Design the body that holds a sonar array and bolts it to a bracket, for use down to 1500 m in the sea. 120 are needed a year. Datum: front plane on the axis, z toward the back, in mm.

- Array: 142 across and 64 thick, its rear edge chamfered by 6. It needs 2 of soft resin all round and faces forward. Two 4 mm pins at (55, 0) and (-45, 0), standing 5 out of the floor, set its angle.
- Bracket, behind: six M8 on a 155.6 circle, the first on the x axis, with 15.4 of bolt entering.
- Cable gland on the axis: M16 x 1.5, 18 long, sealing on the back face.
- Zinc anode at (0, -45) on an M6 screw that enters 9.5.
- A 3 mm rubber skin is cast over front and sides and must leave its mould.
- The resin passes the sea's pressure to the inside. A 300 N hand leans on the rim.

Since the resin carries the pressure inward, this is not a pressure vessel. It needs threads, sealing faces and stiffness, so I turn it from 6061-T6 bar and anodise it. Anodised all over, it would be insulated from its zinc anode, so the M6 hole is plugged in the bath: the screw then joins the zinc to bare metal.

The cavity is 146 across and 64 deep, open to the front, with a floor of 18. That is just the gland's thread length.

The bolt circle lies close outside the cavity. The M8 holes are 17.5 deep, and a square cavity corner would come within 1 of them. A 6 mm chamfer round the floor, which the array's own chamfer fits, leaves about 5 of metal.

The outside is 189 at the back, 12.7 beyond the bolt holes, and steps in to 159 over the front 15. The sides taper by 1°, so that the skin keeps an even thickness in a drafted mould.

Pin holes of 3.97 hold the pins by a press fit. All holes are drilled in one jig, which keeps array, bolts and anode square to each other.

The model, in build123d:

```python
"""Transducer housing. z = 0 is the face of the rubber skin; the housing's own front plane lies at z = 3."""

import math
from build123d import *

ANODE_THREAD_L = 11  # plugged in the anodising bath: the anode's screw must touch bare metal
DISC_D = 195
DISC_H = 85
FACE_D = 165
STEP_H = 15
SKIN_T = 3
SKIN_DRAFT = 1
CAVITY_D = 146
MATCHING_T = 6
PIEZO_T = 13
BACKING_T = 45
CAVITY_CORNER = 6  # the chamfer keeps the bolts' holes away from the cavity
CAVITY_H = MATCHING_T + PIEZO_T + BACKING_T
FLOOR_Z = SKIN_T + CAVITY_H
PIN_HOLE = 3.97
PIN_DEPTH = 5
ARRAY_PINS = [(55, 0), (-45, 0)]
DISC_BOLT_R = 155.6 / 2
DISC_BOLT_COUNT = 6
DISC_THREAD_L = 17.5
DISC_ANODE_Y = -45  # the anode stands in a slot of the bracket, so the housing fits one way only
GLAND_D = 16
UP = (Align.CENTER, Align.CENTER, Align.MIN)


def section(points):
    """Half section of a turned piece, from (radius, z) corners."""
    with BuildSketch(Plane.XZ) as half:
        Polygon(*points, align=None)
    return half.sketch


def disc_outline(inset):
    """The stepped outside of a transducer from its face to its back, or the line that lies so far under it."""
    taper = math.tan(math.radians(SKIN_DRAFT))
    return [(FACE_D / 2 - inset - STEP_H * taper, inset), (FACE_D / 2 - inset, STEP_H + inset),
            (DISC_D / 2 - inset - (DISC_H - STEP_H - inset) * taper, STEP_H + inset), (DISC_D / 2 - inset, DISC_H)]


def make_transducer_core():
    """The housing with its array in place, as it stands in the mould."""
    with BuildPart() as core:
        revolve(section([(0, SKIN_T), *disc_outline(SKIN_T), (0, DISC_H)]), Axis.Z)
    return core.part


def chamfered_disc(d, low, high):
    """Half section of the cavity, from the axis round to the axis."""
    return [(0, low), (d / 2, low), (d / 2, high - CAVITY_CORNER), (d / 2 - CAVITY_CORNER, high), (0, high)]


core = make_transducer_core()
with BuildPart() as housing:
    add(core)
    revolve(section(chamfered_disc(CAVITY_D, 0, FLOOR_Z)), Axis.Z, mode=Mode.SUBTRACT)
    with Locations(*[(x, y, FLOOR_Z) for x, y in ARRAY_PINS]):
        Cylinder(PIN_HOLE / 2, PIN_DEPTH, align=UP, mode=Mode.SUBTRACT)
    with Locations((0, 0, DISC_H)):
        Hole(GLAND_D / 2)
        with PolarLocations(DISC_BOLT_R, DISC_BOLT_COUNT):
            Hole(8 / 2, DISC_THREAD_L)
        with Locations((0, DISC_ANODE_Y)):
            Hole(6 / 2, ANODE_THREAD_L)

result = housing.part
```
